The elbow of a robot arm needs a housing for two drives, with the forearm's roll axis 170 mm above the elbow axis and square to it. From the elbow axis and the forearm's plane, the elbow reducer (pilot Ø176, 16 M6 on 194) seats 83 mm to the right and its motor (pilot Ø95, four M8 on 115) 45 mm to the left. On the roll axis a Ø165 x 22 bearing (ten M5 on 148) starts 128 mm ahead, followed by a Ø170 x 10 seal; a cap (pilot Ø134, eight M6 on 150) closes the rear at 89 mm, and between them lies a cable coil that opens to 140 mm. The drive peaks at 1,000 N m, and stops strike with 19 kN at radius 117, 24° below ahead, and radius 143, 101° above it. The 300 kg robot is hoisted here by two M10 rings. It must be light; 300 are made yearly.

A light piece with two crossing bores and a volume of 300 points to A356, sand cast on two cores, treated to T6 and machined from six sides.

A Ø256 drum carries the elbow drive and runs up through a hollow neck into a Ø168 barrel. The barrel's room is Ø146, which clears the coil and leaves 11 mm of wall. At the front it swells to a Ø184 ring, so 7 mm of metal remains round the seal. The cables enter through a boss on the motor's side.

Two cast lugs take the stops. They stand at different radii so that each stop passes the other's lug. The lower one is the weaker, about 36 mm long, 21 mm high and 17.5 mm thick once the reducer's seat is bored. With 19 kN acting 15 mm above its root, it bends at about 75 MPa.

Four posts on top have M10 threads 22 mm deep. The front pair takes the hoist rings, about 1.5 kN each.

CAD program (CadQuery, mm):

```python
"""Elbow housing."""

import math
import cadquery as cq

J4_OFF = 170  # J3, the elbow axis, to the forearm's axis
DRAFT = 1.2  # of the sand castings
ELBOW_SIDE, ELBOW_BACK, ELBOW_R = -85, 40, 128
NECK_X = (-86, 104)
NECK_FILLET = 10
BARREL_X, BARREL_R = -89, 84
RING_X, RING_R = (108, 170), 92
POST_X, POST_Y, POST_R, POST_Z = (-63, 97), 60, 10, J4_OFF + 93
TOP_PAD_X, TOP_PAD, TOP_PAD_Z = 35, (86, 60), J4_OFF + 88
J3_PAD_Y, J3_PAD_R = 45, 68
J3_LUGS, J3_LUG_H = [(104, 125, -24, -6), (133, 153, 84, 101)], 21  # hard stops; the upper one stands further out, where the other's striker passes it
CAP_RIM_R = 87
ENTRY_X, ENTRY_Y, ENTRY_Z, ENTRY_R, ENTRY_WALL = -12, 88, J4_OFF - 20, 31, 14  # boss where the cables enter the barrel
PITCH = {3: 0.5, 4: 0.7, 5: 0.8, 6: 1, 8: 1.25, 10: 1.5, 12: 1.75, 14: 2}  # ISO metric, coarse
TAP_DRILL = {(3, 0.5): 2.5, (4, 0.7): 3.3, (5, 0.8): 4.2, (6, 1): 5, (8, 1.25): 6.8, (8, 1): 7, (10, 1.5): 8.5, (10, 1): 9, (12, 1.75): 10.2, (14, 2): 12}
POINT = 0.5 / math.tan(math.radians(59))  # length of a drill's point, per diameter
LEAD = 0.6  # lead-in chamfer
SPOT = 1.5  # depth of a spot face in a casting
WIDE_PLAY = 0.05
PILOT_PLAY = 0.05  # on the diameter of a milled seat for a bought unit's h7 pilot


def revolved(profile, plane=cq.Plane.XY()):
    """A body of revolution about the plane's normal, from (radius, height) corners."""
    section = cq.Plane(plane.origin, plane.xDir, -plane.yDir)
    return cq.Workplane(section).polyline(profile).close().revolve(360, (0, 0), (0, 1))


def holes(face, spots, d, deep, core, down, sink=None):
    """A pattern of blind holes in a face whose normal points out of the metal.

    The drill of diameter core goes down further than the hole; sink is a
    counterbore or spot face that stands on the face: diameter, height.
    """
    profile = [(0, sink[1]), (sink[0] / 2, sink[1]), (sink[0] / 2, 0), (d / 2, 0)] if sink else [(0, 1), (d / 2, 1)]
    profile += [(d / 2, -deep), (core / 2, -deep)]
    if down > deep:
        profile += [(core / 2, -down)]
    hole = revolved(profile + [(0, -down - POINT * core)]).val()
    return cq.Workplane().newObject([hole.moved(face.location * cq.Location(cq.Vector(*spot))) for spot in spots])


def tapped(face, spots, size, deep, drilled=None, fine=None, sink=None):
    pitch = fine or PITCH[size]
    return holes(face, spots, size, deep, TAP_DRILL[size, pitch], drilled or deep + 3 * pitch, sink)


def zero_hole(face, spot, d=5, deep=8, drilled=None):
    """A reamed hole for a zero pin."""
    return holes(face, [spot], d, deep, round(d - 0.2, 1), drilled or deep + 2)


def seat(face, steps, over=1):
    """A stepped bore that is cut into a cored hole; each step has a lead-in.

    Steps are diameter and depth from the face; over is the metal above the face.
    """
    profile, top = [(0, over)], 0
    for k, (d, deep) in enumerate(steps):
        if k == 0 and over > 1:  # a recess in a cast face
            profile += [(d / 2, over)]
        else:
            profile += [(d / 2 + LEAD, over)] * (k == 0) + [(d / 2 + LEAD, -top), (d / 2, -top - LEAD)]
        profile += [(d / 2, -deep)]
        top = deep
    return revolved(profile + [(0, -top)], face)


def across(y, x=0, z=0):
    """A plane square to the elbow axis, with the normal toward +y."""
    return cq.Plane((x, y, z), (1, 0, 0), (0, 1, 0))


def side(y, x=0, z=0):
    """A plane square to the elbow axis, with the normal toward -y: its axes are x and z."""
    return cq.Plane((x, y, z), (1, 0, 0), (0, -1, 0))


def ahead(x, z=0):
    """A plane square to the forearm, with the normal toward +x: its axes are y and z."""
    return cq.Plane((x, 0, z), (0, 1, 0), (1, 0, 0))


def astern(x, z=0):
    """The same, with the normal toward -x."""
    return cq.Plane((x, 0, z), (0, -1, 0), (-1, 0, 0))


def above(z, x=0, y=0):
    return cq.Plane((x, y, z), (1, 0, 0), (0, 0, 1))


def below(z, x=0, y=0):
    return cq.Plane((x, y, z), (1, 0, 0), (0, 0, -1))


def polar(radius, angle, centre=(0, 0)):
    return centre[0] + radius * math.cos(math.radians(angle)), centre[1] + radius * math.sin(math.radians(angle))


def ring(radius, count, first=0, centre=(0, 0)):
    return [polar(radius, first + 360 * k / count, centre) for k in range(count)]


ELBOW_MOTOR_PILOT, ELBOW_MOTOR_CIRCLE = 95, 115  # AC servo motor 100 frame
J3_SEAT = 83
J3_PILOT = 176
J3_RIM_D = 214
GROMMET_D = 46
J3_SEAL = (30, 47, 7)
J4_SEAL = (150, 170, 10)
J3_SEAL_DEEP = 16
J3_CASE_RING = ring(97, 16)
ELBOW_J3_SEAT = seat(side(ELBOW_SIDE), [(J3_RIM_D + 1, -ELBOW_SIDE - J3_SEAT), (J3_PILOT + PILOT_PLAY, -ELBOW_SIDE - J3_SEAT + 14)], J3_LUG_H + 2)
ELBOW_J3_TAPS = tapped(side(-J3_SEAT), J3_CASE_RING, 6, 14)
ELBOW_J3_MOTOR = seat(across(J3_PAD_Y), [(ELBOW_MOTOR_PILOT, 4), (J3_SEAL[1], J3_SEAL_DEEP)])  # elbow motor and lip seal
ELBOW_J3_MOTOR_TAPS = tapped(across(J3_PAD_Y), ring(ELBOW_MOTOR_CIRCLE / 2, 4, 45), 8, 15)
ELBOW_J3_PORTS = tapped(across(J3_PAD_Y), [polar(59, 0), polar(59, 90)], 10, 10, drilled=28, fine=1)  # J3 grease inlet and vent
J3_ROOM = [(J3_PILOT / 2 - 3, ELBOW_SIDE), (J3_PILOT / 2 - 3, -10), (66, 10), (62, 20), (19, 20), (19, J3_PAD_Y)]
ROLLER = (80, 165, 22)  # crossed roller bearing: bore, outside, width
ROLLER_X = 128
ROLLER_OUTER = ring(74, 10)
J4_SEAL_X = ROLLER_X + ROLLER[2] + 2
BARREL_ROOM = [(63, BARREL_X), (63, -68), (73, -56), (73, 92), (67, 104), (67, ROLLER_X + 3), (79.5, ROLLER_X + 3), (79.5, RING_X[1])]
ELBOW_ROLLER_SEAT = seat(ahead(RING_X[1], J4_OFF), [(J4_SEAL[1], RING_X[1] - J4_SEAL_X), (ROLLER[1] + 2 * WIDE_PLAY, RING_X[1] - ROLLER_X)])  # roll bearing and lip seal
ELBOW_ROLLER_TAPS = tapped(ahead(ROLLER_X, J4_OFF), ROLLER_OUTER, 5, 11)
ELBOW_ROLLER_PORT = cq.Workplane(across(RING_R + 1, ROLLER_X + ROLLER[2] / 2, J4_OFF)).circle(8 / 2).extrude(-(RING_R - ROLLER[1] / 2 + 1.5))  # DIN 906 M8 x 1
CAP_PILOT = 134
CAP_RING = ring(75, 8, 22.5)
ELBOW_CAP_SEAT = seat(astern(BARREL_X - 1, J4_OFF), [(2 * CAP_RIM_R + 2, 1), (CAP_PILOT, 7)], 14)
ELBOW_CAP_TAPS = tapped(astern(BARREL_X, J4_OFF), CAP_RING, 6, 13)
ELBOW_ENTRY = seat(across(ENTRY_Y, ENTRY_X, ENTRY_Z), [(GROMMET_D, ENTRY_WALL + 2)])  # harness grommet
ELBOW_CLIP_TAP = tapped(across(ELBOW_BACK), [(-76, -42)], 6, 12)  # harness clip
ELBOW_POST_TAPS = tapped(above(POST_Z), [(x, y) for x in POST_X for y in (-POST_Y, POST_Y)], 10, 22)
ELBOW_PAD_TAPS = tapped(above(TOP_PAD_Z), [(TOP_PAD_X + x, y) for x in (-36, 0, 36) for y in (-24, 24)], 5, 9)  # valve pad
ELBOW_SIDE_TAPS = tapped(side(ELBOW_SIDE), [(-62, 132), (80, 132)], 5, 10)  # user's hose clamps
ELBOW_GAUGE_TAP = tapped(side(ELBOW_SIDE), [polar(115, 118)], 6, 9)  # dial gauge's post
LUG_DRAFT = 2
LUG_EDGE = 1.5
J3_ZERO = polar(116, 208)
ELBOW_ZEROS = [zero_hole(side(ELBOW_SIDE), J3_ZERO), zero_hole(below(J4_OFF - RING_R), (140, 0), 3, 4, drilled=4)]
ELBOW_EARTH_TAP = tapped(across(ELBOW_BACK - SPOT), [(-60, -64)], 5, 8, sink=(12, 3))


def lug_outline(inner, outer, first, last, inset=0):
    """An arc with rounded corners, drawn in by inset all round."""
    inner, outer = inner + inset, outer - inset
    a, b = (math.degrees(math.asin(inset / r)) for r in (inner, outer))
    middle = (first + last) / 2
    wire = (
        cq.Workplane()
        .moveTo(*polar(inner, first + a))
        .lineTo(*polar(outer, first + b))
        .threePointArc(polar(outer, middle), polar(outer, last - b))
        .lineTo(*polar(inner, last - a))
        .threePointArc(polar(inner, middle), polar(inner, first + a))
        .close()
        .val()
    )
    return wire.fillet2D(LUG_EDGE - inset, wire.Vertices())


def stop_lugs(face, high, *arcs):
    """Cast arcs round a reducer; each has two radii and the directions of its ends."""
    inset = high * math.tan(math.radians(LUG_DRAFT))
    lugs = []
    for arc in arcs:
        top = lug_outline(*arc, inset).moved(cq.Location(cq.Vector(0, 0, high)))
        lugs.append(cq.Solid.makeLoft([lug_outline(*arc), top], True).moved(face.location))
    return cq.Workplane().newObject(lugs)


def neck_outline(y, inset=0):
    """The elbow's disc and neck, drawn in by inset all round."""
    r, reach = ELBOW_R - inset, ELBOW_R + NECK_FILLET
    left, right, top = NECK_X[0] + inset, NECK_X[1] - inset, J4_OFF - inset
    # centres of the fillets between disc and neck
    x1, x2 = NECK_X[0] - NECK_FILLET, NECK_X[1] + NECK_FILLET
    z1, z2 = math.sqrt(reach**2 - x1**2), math.sqrt(reach**2 - x2**2)
    return (
        cq.Workplane(side(y))
        .moveTo(left, top)
        .lineTo(left, z1)
        .tangentArcPoint((x1 * r / reach, z1 * r / reach), relative=False)
        .threePointArc((0, -r), (x2 * r / reach, z2 * r / reach))
        .tangentArcPoint((right, z2), relative=False)
        .lineTo(right, top)
        .close()
        .val()
    )


def elbow_body():
    inset = -ELBOW_SIDE * math.tan(math.radians(DRAFT))
    body = cq.Workplane(obj=cq.Solid.makeLoft([neck_outline(0), neck_outline(ELBOW_SIDE, inset)], True))
    # the side runs out into the barrel
    body = body.cut(
        cq.Workplane("YZ")
        .polyline([(ELBOW_SIDE - 1, J4_OFF - 24), (ELBOW_SIDE + 3, J4_OFF + 16), (ELBOW_SIDE - 1, J4_OFF + 16)])
        .close()
        .extrude(ELBOW_R + 10, both=True)
    )
    body = body.union(
        cq.Workplane(across(0))
        .moveTo(sum(NECK_X) / 2, -J4_OFF / 2)
        .rect(NECK_X[1] - NECK_X[0], J4_OFF)
        .extrude(ELBOW_BACK, taper=DRAFT)
    )
    body = body.union(revolved([(0, 0), (ELBOW_R, 0), (J3_PAD_R + 4, ELBOW_BACK - 4), (J3_PAD_R, J3_PAD_Y), (0, J3_PAD_Y)], across(0)))
    body = body.union(revolved([(0, BARREL_X), (BARREL_R, BARREL_X), (BARREL_R, RING_X[0] - 2), (RING_R, RING_X[0]), (RING_R, RING_X[1]), (0, RING_X[1])], ahead(0, J4_OFF)))
    body = body.union(elbow_bosses())
    body = body.union(revolved([(0, 50), (ENTRY_R + 2, 50), (ENTRY_R, ENTRY_Y), (0, ENTRY_Y)], across(0, ENTRY_X, ENTRY_Z)))
    # where the cable entry meets the barrel
    reach = ENTRY_R + 3
    foot = cq.selectors.BoxSelector(
        (ENTRY_X - reach, 50, ENTRY_Z - reach),
        (ENTRY_X + reach, ENTRY_Y - 1, ENTRY_Z + reach),
        boundingbox=True,
    )
    body = body.edges(foot).fillet(3)
    return body.union(stop_lugs(side(ELBOW_SIDE), J3_LUG_H, *J3_LUGS))


def elbow_bosses():
    """Four posts on two ribs and a pad, for the user's valves and hoses."""

    def bar(z, top, x, long, wide, middle):
        corners = [(x - long, -wide), (x + long, -wide), (x + middle, 0), (x + long, wide), (x - long, wide), (x - middle, 0)]
        return cq.Workplane(above(z)).polyline(corners).close().extrude(top - z)

    foot = J4_OFF + 20
    bosses = (
        cq.Workplane(above(foot))
        .pushPoints([(x, y) for x in POST_X for y in (-POST_Y, POST_Y)])
        .circle(POST_R)
        .extrude(POST_Z - foot)
    )
    for x in POST_X:
        bosses = bosses.union(bar(foot, POST_Z, x, POST_R - 0.1, POST_Y, POST_R + 1.5))
    long, wide = (v / 2 for v in TOP_PAD)
    return bosses.union(bar(J4_OFF + 70, TOP_PAD_Z, TOP_PAD_X, long, wide, long + 1))


def bored(wall, plane, ease):
    """The room inside a wall of (radius, height) corners; ease rounds those between its ends."""
    corners = [(0, wall[0][1]), *wall, (0, wall[-1][1])]
    section = cq.Sketch().polygon(corners + corners[:1]).vertices("not (<Y or >Y)").fillet(ease).reset()
    return (
        cq.Workplane(cq.Plane(plane.origin, plane.xDir, -plane.yDir))
        .placeSketch(section)
        .revolve(360, (0, 0), (0, 1))
    )


def elbow_room():
    deep = ELBOW_BACK - 14 - ELBOW_SIDE - 18
    left, right = NECK_X[0] + 16, NECK_X[1] - 16
    neck = (
        cq.Workplane(side(ELBOW_BACK - 14))
        .polyline([(left, 60), (right, 60), (right, J4_OFF), (left, J4_OFF)])
        .close()
        .extrude(deep)
    )
    room = neck.cut(cq.Workplane(side(ELBOW_BACK - 14)).circle(106).extrude(deep))
    room = room.union(bored(BARREL_ROOM, ahead(0, J4_OFF), 3))
    room = room.union(bored(J3_ROOM, across(0), 4))
    # with a flat for the grommet's barb
    entry = [(0, 50), (26, 50), (26, ENTRY_Y - ENTRY_WALL), (20, ENTRY_Y - ENTRY_WALL), (20, ENTRY_Y), (0, ENTRY_Y)]
    return room.union(revolved(entry, across(0, ENTRY_X, ENTRY_Z)))


elbow = elbow_body().cut(elbow_room())
for feature in (
    ELBOW_J3_SEAT, ELBOW_J3_MOTOR, ELBOW_ROLLER_SEAT, ELBOW_CAP_SEAT, ELBOW_ENTRY,
    ELBOW_J3_TAPS, ELBOW_J3_MOTOR_TAPS, ELBOW_J3_PORTS, ELBOW_ROLLER_TAPS, ELBOW_CAP_TAPS, ELBOW_POST_TAPS, ELBOW_PAD_TAPS,
    ELBOW_SIDE_TAPS, ELBOW_GAUGE_TAP, ELBOW_CLIP_TAP, ELBOW_EARTH_TAP, ELBOW_ROLLER_PORT, *ELBOW_ZEROS,
):
    elbow = elbow.cut(feature)

result = elbow
```
